It closes the top of a fuse tube, clamps the fuse link and carries 100 A into a sprung contact above. Heights are from the top of the tube's neck, which has an M22 x 1.5 outside thread and a shoulder 18 mm further down. On the neck lies the link's button, 19 mm across and 2 mm thick. The contact's socket has a 17 mm round rim at 10 mm height and is 3.5 mm deep, narrowing to 10 mm. It presses down with 135 N, and a hard closing raises this to as much as 267 N. The cap must centre itself in that socket, yet slide out sideways when pulled. Guide rods leave a space 33 mm wide. It is undone with a spanner at each new link, and must hold fault gas and keep rain out.

Spanner flats, a thread and a cone on one axis make this a turned part. It is cut from 25.4 mm hexagon bar, so the flats need no milling. Brass C360 cuts cleanly and conducts well, and silver plating keeps the contact good outdoors.

The crown is a 30° cone that runs from 20 mm across down to an 8 mm flat. It touches the socket along the whole 17 mm rim and enters 2.6 mm deep. That centres the cap and spreads the current, and the slope is shallow enough for a sideways pull to lift the contact.

The bore is 14 mm deep, so its end lands on the button while the skirt is still 6 mm above the shoulder. All the tightening force goes into the link. About 10.8 mm of thread is engaged, seven turns, with a relief groove behind it. Above the button the brass is solid for 10.6 mm, so gas and rain find no opening.

The part in OpenSCAD (millimetres):

```openscad
// Cap, crown up. The solid's zero height is the skirt's open end, 12 mm below the top of the tube's neck.

$fn = 96;

SOCKET_X = 240;
INSERT_T = 12;
TOP_X = -SOCKET_X - INSERT_T / 2;  // the face that the sprung contact is bolted to; like TUBE_TOP, measured downward from the middle of the cutout
TUBE_TOP = -182;
CONTACT_DROP = 31;
BOSS_D = 10;
BOSS_H = 3.5;
NECK_H = 23;
THREAD_D = 22;
RELIEF_W = 3.15;
CHAMFER = 1;
BUTTON_T = 2;
CAP_AF = 25.4;
CAP_D = 27.5;
CAP_SKIRT = 17;
CAP_DEPTH = 14;
CAP_RELIEF_D = 22.4;
CROWN_D = 20;
CROWN_FLAT = 8;
CROWN_SLOPE = tan(30);  // the crown bears all round the socket's rim, which shares out a fault's current
CROWN_H = CROWN_SLOPE * (CROWN_D - CROWN_FLAT) / 2;
LATCH_DEPTH = CROWN_SLOPE * (BOSS_D + 2 * BOSS_H - CROWN_FLAT) / 2;
CAP_Z = NECK_H + BUTTON_T - CAP_DEPTH;
CAP_H = TUBE_TOP - CAP_Z - (TOP_X + CONTACT_DROP - LATCH_DEPTH);

module cap() {
    intersection() {
        rotate_extrude()
            polygon([
                [THREAD_D / 2, 0],
                [CAP_D / 2 - CHAMFER, 0],
                [CAP_D / 2, CHAMFER],
                [CAP_D / 2, CAP_SKIRT - 2 * CHAMFER],
                [CAP_D / 2 - 2 * CHAMFER, CAP_SKIRT],
                [CROWN_D / 2, CAP_SKIRT],
                [CROWN_D / 2, CAP_H - CROWN_H],
                [CROWN_FLAT / 2, CAP_H],
                [0, CAP_H],
                [0, CAP_DEPTH],
                [CAP_RELIEF_D / 2, CAP_DEPTH],
                [CAP_RELIEF_D / 2, CAP_DEPTH - RELIEF_W],
                [THREAD_D / 2, CAP_DEPTH - RELIEF_W]
            ]);
        linear_extrude(CAP_H)
            circle(CAP_AF / 2 / cos(30), $fn = 6);
    }
}

cap();
```
